Three openings in a breaker's moulded front cover show a position flag, a spring flag and a counter. One clear pane must close them all from behind, keeping out dust and fingers. Measured from the centre of the lowest opening, which is 24 × 18 mm, the other two are centred 95 and 179 mm straight above it and are 28 × 24 mm. The cover's inner face is flat round them, up to 205 mm above the datum, 40 mm to the left and 45 mm to the right. The moving flags come within 4.5 mm of that face, the counter within 3.5 mm. It is used indoors, and 600 are needed a year.

Since the openings stand in one column, a single strip covers all three and there is only one piece to place. It is 44 × 219 mm, which leaves at least 8 mm of overlap round every opening for the glue.

Polycarbonate stays clear and does not shatter when someone pokes it. At 1 mm thick it leaves 3.5 mm to the flags and 2.5 mm to the counter. A plain flat outline at this number does not justify a mould, so the pane is routed from sheet, with its corners rounded to 4 mm. It has no holes, because screws would need bosses in the cover between the openings.

The model, in CadQuery:

```python
"""Indicator pane.

The origin is the middle of the pane's rear face, 89.5 mm above the centre of the lowest opening.
y points up, and z forward to the face that is glued to the cover.
"""

import cadquery as cq

POSITION_Z = 440
COUNTER_Z = 261
INDICATOR_PANE_T = 1

result = (
    cq.Workplane("XY")
    .rect(44, POSITION_Z - COUNTER_Z + 40)
    .extrude(INDICATOR_PANE_T)
    .edges("|Z")
    .fillet(4)
)
```
